This leg stands at each corner of a CNC router's welded steel bed; 800 a year. Heights are from the floor.

- Foot plate below, up to 10 mm; cap above, from 535 mm.
- A cross tube 100 mm wide (445 to 545 mm) meets its inner face. A side beam 100 mm wide (395 to 545 mm) meets the face toward the bed's middle. Both are centred on the leg.
- Tubes 80 mm square, centred at 110 mm, meet the same two faces; the cross one is flush with the bed's end.
- The gantry's end stop sits on the outer face, held by two M6 screws on the leg's centreline at 399 and 425 mm. They enter the leg by 6 mm, and each is pulled with up to 2.4 kN.
- Machine and work weigh 1,700 kg. On an uneven floor two diagonal legs may carry it all, 8.3 kN each.
- Dry workshop.

The leg is a length of square tube, because every neighbour meets a face that is flat but for its rounded edges, and all but the end stop are welded to it. S235 welds readily, and sawing is the only forming step.

- **Section:** 100 x 100 mm, so that the 100 mm cross tube and side beam end flush with its sides. Their side walls, and that of the lower cross tube at the bed's end, land on the leg's 8 mm corner radius, so the welds there fill a flared gap.
- **Length:** 525 mm, from the foot plate at 10 mm to the cap at 535 mm.
- **Wall:** 6 mm. The weight hardly matters: 8,300 N on about 2,200 mm² is 4 MPa. The end stop's screws need the metal. A 6 mm wall gives M6 a full diameter of thread, so no nut or insert is needed inside a tube that will be closed at both ends.
- **Threads:** two, through the outer wall only, 389 and 415 mm above the sawn lower end. They are tapped after welding, so that heat does not shift them.

With the threads on the centreline, one leg serves all four corners when it is turned round.

The model, in build123d:

```python
"""Corner leg. Z points up from the middle of its length, 272.5 mm above the floor; the outer face is toward +X."""

from collections import namedtuple
from build123d import *

PITCH = {4: 0.7, 5: 0.8, 6: 1.0, 8: 1.25, 10: 1.5, 16: 2.0}
CLEARANCE = {4: 4.5, 5: 5.5, 6: 6.6, 8: 9.0, 10: 11.0}
COUNTERBORE, COUNTERSINK = {5: 10, 6: 11, 8: 14}, {4: 9}
BED_H = 545
LEG = 100
LEG_PLATE_T = 10
STOP_Z = 412
STOP_HOLES_APART = 26
LEFT = (-1, 0, 0)
ON_TOP = (Align.CENTER, Align.CENTER, Align.MAX)
ACROSS = {"X": Plane.YZ, "Y": Plane.ZX, "Z": Plane.XY}
Stock = namedtuple("Stock", "axis kind w h length wall r", defaults=(0, 0))
Holes = namedtuple("Holes", "kind at way d depth through pitch sink", defaults=(True, 0, 0))


def row(count, pitch):
    return [(k - (count - 1) / 2) * pitch for k in range(count)]


def tapped(at, way, size, depth, through=True, pitch=0):
    return Holes("tapped", at, way, size, depth, through, pitch or PITCH[size])


def steps_of(holes):
    """Diameter and depth of each step of a hole; a blind hole is drilled deeper than it is tapped or reamed."""
    if holes.kind == "reamed" and not holes.through:
        return [(holes.d, holes.depth), (holes.d - 0.2, holes.depth + 1)]
    if holes.kind in ("bolted", "countersunk"):
        return [(CLEARANCE[holes.d], holes.depth)] + ([(COUNTERBORE[holes.d], holes.sink)] if holes.sink else [])
    return [(holes.d, holes.depth)] + ([] if holes.through else [(holes.d - holes.pitch, holes.depth + 3 * holes.pitch)])


def mouths(holes):
    return [Plane(point, z_dir=-Vector(holes.way)).location for point in holes.at]


def drill(*patterns):
    for holes in patterns:
        with Locations(*mouths(holes)):
            for d, depth in steps_of(holes):
                Cylinder(d / 2, depth, align=ON_TOP, mode=Mode.SUBTRACT)
            if holes.kind == "countersunk":
                CounterSinkHole(CLEARANCE[holes.d] / 2, COUNTERSINK[holes.d] / 2, holes.depth, 90)


def section(stock):
    """The section of a tube, flat bar or angle, midway along its length."""
    with BuildSketch(ACROSS[stock.axis]) as sketch:
        if stock.kind == "box":
            RectangleRounded(stock.w, stock.h, stock.r)
            RectangleRounded(stock.w - 2 * stock.wall, stock.h - 2 * stock.wall, stock.r - stock.wall, mode=Mode.SUBTRACT)
        elif stock.kind == "angle":
            Rectangle(stock.w, stock.wall, align=Align.MIN)
            Rectangle(stock.wall, stock.h, align=Align.MIN)
        else:
            Rectangle(stock.w, stock.h)
    return sketch.sketch


def sawn(stock, *patterns):
    with BuildPart() as part:
        extrude(section(stock), amount=stock.length / 2, both=True)
        drill(*patterns)
    return part.part


CORNER_LEG = Stock("Z", "box", LEG, LEG, BED_H - 2 * LEG_PLATE_T, 6, 8)
CORNER_LEG_HOLES = tapped([(LEG / 2, 0, STOP_Z - BED_H / 2 + z) for z in row(2, STOP_HOLES_APART)], LEFT, 6, CORNER_LEG.wall)

result = sawn(CORNER_LEG, CORNER_LEG_HOLES)
```
